- Cushions the last part of a damper's stroke.
- Datum: the underside of the spring plate that backs it; distances run down towards the damper's body.
- Plate: flat, 29.7 across. A steel shank, 17 across, sticks out of it by 5.0 mm.
- Rod through the middle: 10.98 across, with spanner flats between 4.4 and 14.5 mm. The part must stay up against the plate by itself.
- Landing face: a flat steel cap, 134.5 mm away at full extension, lying 1 mm deep in a 30 mm opening.
- At least 100 mm of stroke must be free. Then it should yield about 10 mm under 1,040 N, well before the shank can touch the cap.
- Surrounded by a spring 49 mm inside.
- Grit, water, −20 to 40 °C. 30,000 a year.

Free stroke caps the length at 34 mm. I take 27, which frees 107.5 mm and leaves 22 mm between shank and cap at first touch.

Natural rubber, compression moulded round a stepped core pin, takes the repeated squash. The bore is 10.54, about 0.4 mm under the rod, and grips it below the flats, so nothing else holds the part up. A recess of 17.5 × 5.5 clears the shank.

The nose is about 23 across, so it enters the 30 mm opening and lands on the cap, not on its rim. It widens at 45° to a 33 mm lobe, so the contact starts small and stiffens. Above the lobe is a 26 mm waist, then a 29 mm foot that matches the plate's flat. Stress is highest on the foot's face, inside its rounded edge: 1,040 / 290 = 3.6 MPa.

Ten millimetres is nearly half of the rubber below the recess, so stiffness and life are to be tested.

CAD program (CadQuery, mm):

```python
"""Bump stop. Its foot lies on z = 0, its nose points to the body."""

import cadquery as cq

SHANK_D = 17
BUMP_D, BUMP_FOOT_D, BUMP_WAIST_D, BUMP_NOSE_D, BUMP_L = 33, 29, 25, 24, 27
BUMP_FOOT, BUMP_WAIST, BUMP_LOBE, BUMP_EDGE = 5, 8, 11, 1.5  # distances down from the spring plate, and its rounding
BUMP_GRIP = 0.4  # its bore is so much under the rod
RECESS_D, RECESS_L = SHANK_D + 0.5, 5.5  # in its foot, for the steel shank that sticks out of the plate
ROD_D = 10.94  # 11 f7 once chromed

bore = (ROD_D - BUMP_GRIP) / 2
nose = BUMP_L - (BUMP_D - BUMP_NOSE_D) / 2
profile = (
    cq.Sketch()
    .polygon([(bore, 0), (bore, -BUMP_L), (BUMP_NOSE_D / 2, -BUMP_L), (BUMP_D / 2, -nose),
              (BUMP_D / 2, -BUMP_LOBE), (BUMP_WAIST_D / 2, -BUMP_WAIST), (BUMP_FOOT_D / 2, -BUMP_FOOT),
              (BUMP_FOOT_D / 2, 0), (bore, 0)])
    .vertices("not <X")
    .fillet(BUMP_EDGE)
)
stop = (
    cq.Workplane("XZ")
    .placeSketch(profile)
    .revolve(360, (0, 0, 0), (0, 1, 0))
    .faces(">Z")
    .workplane(origin=(0, 0, 0))
    .hole(RECESS_D, RECESS_L)
)

result = stop
```
